A ball nut on a mill's cross slide needs a soft front stop that can be fitted, or replaced, while the 12 mm screw is in place with both ends closed. From the screw's axis, the solid step behind the stop reaches 5 mm up, the channel's floor lies 13.3 mm down, and the nut arrives with a 22 mm nose whose end face is a ring of 17 to 20.4 mm, pushed by a stalled motor with 1.1 kN. The build is 40 machines a year, with one stop in each.

A closed ring cannot pass a screw that is already mounted. This one is open: a 13 mm slot drops over the 12 mm screw, and the piece is then turned half round, so that its full side lies underneath. It is glued to the step.

The outside is 26 mm, which clears the floor by 0.3 mm and is wider than the nut's nose. The top is cut off 5 mm over the axis, level with the step, because rubber above that would have no metal behind it.

The nose is narrow. Only about 67 mm² of its end ring bears, so a stall presses with 1,100 / 67 = 16 MPa and the nose sinks in. I therefore choose hard nitrile, 90 Shore A, and 12 mm of thickness to give it depth. Its life is to be tested. Water-jet cutting from sheet needs no tool; a laser would char nitrile this thick and give off toxic fumes.

The model, in build123d:

```python
"""Z buffer. An open ring: it is dropped over the screw and turned under it."""

from build123d import *

CUT = Mode.SUBTRACT
PAST = 20  # how far an open cut runs past the piece
SCREW_D = 12
Z_BUFFER_D, Z_BUFFER_T, Z_BUFFER_SLOT = 26, 12, SCREW_D + 1  # 90 Shore A, for the nose of the Z nut
ANVIL_RISE = 5  # over the screw's axis

with BuildPart() as buffer:
    with BuildSketch():
        Circle(Z_BUFFER_D / 2)
        SlotCenterPoint((0, PAST / 2), (0, 0), Z_BUFFER_SLOT, mode=CUT)
        with Locations((0, ANVIL_RISE)):
            Rectangle(Z_BUFFER_D, PAST, align=(Align.CENTER, Align.MIN), mode=CUT)
    extrude(amount=Z_BUFFER_T)

result = buffer.part
```
